To turn a robot's head, a gearmotor stands 50 mm from the neck's axis, with a steel pinion of 20 teeth, module 1, 9 mm wide. Design the driven gear, which also has to end the travel and mark the home position; 100 a year, indoors, with little lubrication. It is clamped between a flange below and a fork 8 mm above, on a 31.96 mm pilot, by M4 screws at (±18, ±15), with x pointing to the motor. Below it, a fixed plate has an arc slot 7 mm wide at 33 mm radius, centred on the side away from the motor. A Hall switch looks up at 36 mm radius, 48° clockwise from the motor seen from above. The drive gives 6 N m at most; a harder twist turns the whole robot on the floor.

The centre distance settles the teeth: 2 × 50 - 20 = 80 at module 1, a ratio of 4. At 6 N m a tooth carries 6 / 0.04 = 150 N. Over 8 mm of width that is about 45 MPa at its root, so aluminium is strong enough. I take 7075-T6, turned and hobbed, with hard anodising against wear from the steel pinion. The coat closes a hole by about its own thickness, 0.03 to 0.05 mm. That would use up the 0.04 mm of play on the pilot and make the stop pin's press fit too tight, so the bore and the pin's hole are masked.

The gear fills the 8 mm between flange and fork. Its 32 mm bore sits on the pilot, and four 4.5 mm holes let the clamping screws through.

The disc has room for the other two jobs. A reamed hole of 5.98 at 33 mm radius holds a 6 mm dowel, which hangs into the plate's slot as the end stop and takes 6 / 0.033 = 182 N. A blind seat, 4.1 across and 2 deep plus the drill's point, holds a 4 mm magnet at 35 mm radius, above the switch. Both stay inside the tooth roots at 38.75.

CAD program (build123d, mm):

```python
"""Neck gear."""

import math
from build123d import *

SIDES = (-1, 1)  # left, right
CLEAR = {3: 3.4, 4: 4.5, 5: 5.5, 6: 6.6, 8: 9}  # ISO 273 clearance holes
BEVEL = 0.3  # lead-in of turned shoulders and bores, and the break on cut edges
PIN_SEAT = 5.98
YAW_TEETH = 80
YAW_GEAR_W = 8
YAW_STOP_R = 33
YAW_HOME = -48
YAW_MAGNET_R = 35
SLEEVE_PILOT = 32
YOKE_SCREW = (18, 15)


def corners(x, y):
    return [(i * x, j * y) for i in SIDES for j in SIDES]


def around(radius, *angles):
    return [(radius * math.cos(a), radius * math.sin(a)) for a in map(math.radians, angles)]


def rod(d, z0, z1, mode=Mode.ADD):
    with Locations((0, 0, (z0 + z1) / 2)):
        Cylinder(d / 2, abs(z1 - z0), mode=mode)


def bore(d, z0, z1):
    rod(d, z0, z1, Mode.SUBTRACT)


def stepped(z, steps, hollow=False):
    """The (radius, z) outline of a turned shape that starts at z, from steps of (diameter, end); standing corners are bevelled."""
    points, out = [], -1 if hollow else 1
    for k, (d, end) in enumerate(steps):
        for at, way, other in ((z, 1, k - 1), (end, -1, k + 1)):
            drop = out * (d - steps[other][0]) / 2 if 0 <= other < len(steps) else 1
            points += [(d / 2 - out * BEVEL, at), (d / 2, at + way * BEVEL)][::way] if drop > BEVEL else [(d / 2, at)]
        z = end
    return points


def turned(outside, inside=None):
    """Revolves an outside outline, and a bore if there is one, about z."""
    with BuildSketch(Plane.XZ) as half:
        Polygon(*outside, *(inside[::-1] if inside else [(0, outside[-1][1]), (0, outside[0][1])]), align=None)
    revolve(half.sketch, Axis.Z)


def gear_outline(module, teeth, backlash=0.1):
    """Involute teeth of 20 degrees; the middle of one lies on +x."""
    pitch = module * teeth / 2
    base, tip, root = pitch * math.cos(math.radians(20)), pitch + module, pitch - 1.25 * module
    involute = lambda r: math.tan(math.acos(base / r)) - math.acos(base / r)
    half = lambda r: (math.pi / 2 - backlash / module) / teeth + involute(pitch) - involute(max(r, base))
    flank, edges = (max(base, root), pitch, tip), []
    for k in range(teeth):
        at = lambda r, side, k=k: Vector(r, 0).rotate(Axis.Z, 360 * k / teeth + side * math.degrees(half(r)))
        edges += [Edge.make_three_point_arc(*(at(r, side) for r in flank)) for side in SIDES]
        edges += [Edge.make_line(at(tip, -1), at(tip, 1)), Edge.make_line(at(root, 1), at(root, -1, k + 1))]
        edges += [Edge.make_line(at(root, side), at(base, side)) for side in SIDES if base > root]
    return Face(Wire(edges))


MAGNET, MAGNET_SEAT = (4, 2), 4.1


def cut_teeth(module, teeth, z0, z1):
    """Takes the gaps out of a turned blank."""
    with BuildSketch(Plane.XY.offset(z0)) as gaps:
        Circle(module * teeth)
        add(gear_outline(module, teeth), mode=Mode.SUBTRACT)
    extrude(gaps.sketch, z1 - z0, mode=Mode.SUBTRACT)


def magnet_seat():
    bore(MAGNET_SEAT, 0, MAGNET[1])
    with Locations((0, 0, MAGNET[1])):
        Cone(MAGNET_SEAT / 2, 0, 0.3 * MAGNET_SEAT, align=(Align.CENTER, Align.CENTER, Align.MIN), mode=Mode.SUBTRACT)


YAW_GEAR_OUT, YAW_GEAR_IN = stepped(0, [(YAW_TEETH + 2, YAW_GEAR_W)]), stepped(0, [(SLEEVE_PILOT, YAW_GEAR_W)], True)
YOKE_SCREWS = corners(*YOKE_SCREW)
YAW_PIN = around(YAW_STOP_R, 180)
YAW_MAGNET = around(YAW_MAGNET_R, YAW_HOME)

with BuildPart() as gear:
    turned(YAW_GEAR_OUT, YAW_GEAR_IN)
    cut_teeth(1, YAW_TEETH, 0, YAW_GEAR_W)
    for d, centres in ((CLEAR[4], YOKE_SCREWS), (PIN_SEAT, YAW_PIN)):
        with Locations(*centres):
            bore(d, 0, YAW_GEAR_W)
    with Locations(*YAW_MAGNET):
        magnet_seat()

result = gear.part
```
